The higher end of a sloping belt conveyor stands on two legs. A link on each side joins the conveyor's cross bar to a leg that can be unbolted.

- Heights are from the floor. The bar's underside is at 342 mm over the leg's middle and rises at 3° along the belt. The bar is 120 mm wide along the belt, and the link is welded under it.
- The leg is a 60 mm wide channel with M10 bolts on its middle line, at 200 and 270 mm. The link lies flat against it.
- Each link carries 600 N down, with pushes at the bar of 200 N along the belt and 100 N across it.
- Dry, dusty room.
- 120 a year.

A flat plate can be welded at the top and bolted at the side, so the link needs no bend. It is 8 mm S235, laser cut, 110 mm wide to leave 5 mm for a weld at each edge of the bar.

The top edge is cut at 3°, so it meets the sloping bar without a gap while the plate hangs plumb. From there it runs 167 mm down to 175 mm above the floor, 25 mm below the lower bolt. The lower corners are rounded to 35 mm.

Two 11 mm holes, 70 mm apart, take the M10 bolts. The push along the belt acts 107 mm above their midpoint, so the upper bolt sees about 200 × 107 / 70 + 100 = 406 N beside its share of the weight. The push across bends the plate above the upper bolt with 7.2 N m, or 6 MPa. A third 11 mm hole sits to one side, near the lower edge.

The part in CadQuery (millimetres):

```python
"""Hanger. Its origin is at the bar's underside over the leg's middle, 342 mm above the floor, and halfway through the plate; x points up the slope, z up."""

import math
import cadquery as cq

SIDE_T = 5
LANE_Y = 410
HEAD_AT = (-90, 440)
SLOPE = 3
BELT_SIDE_Z = (-95, 66.5)
HIGH_STAND = (-160, 240)
HANGER_Z = 175
HANGER_T = 8
HANGER_BOLTS = (200, 270)
CLEAR = {5: 5.5, 6: 6.6, 8: 9, 10: 11, 12: 13.5, 16: 17.5, 20: 22}

BELT = cq.Location((HEAD_AT[0], LANE_Y, HEAD_AT[1]), (0, 1, 0), -SLOPE)
BELT_FLOOR = BELT_SIDE_Z[0] + SIDE_T
HIGH_TOP = cq.Vector((BELT * cq.Location((HIGH_STAND[0], 0, BELT_FLOOR))).toTuple()[0])


def make_hanger():
    low, rise = HANGER_Z - HIGH_TOP.z, 55 * math.tan(math.radians(SLOPE))
    return (
        cq.Workplane("XZ")
        .polyline([(-55, low), (55, low), (55, rise), (-55, -rise)])
        .close()
        .extrude(HANGER_T / 2, both=True)
        .edges("|Y")
        .edges("<Z")
        .fillet(35)
        .copyWorkplane(cq.Workplane("XZ", origin=(0, -HANGER_T / 2, 0)))
        .pushPoints([(0, z - HIGH_TOP.z) for z in HANGER_BOLTS] + [(36, low + 32)])
        .hole(CLEAR[10])
    )


result = make_hanger()
```
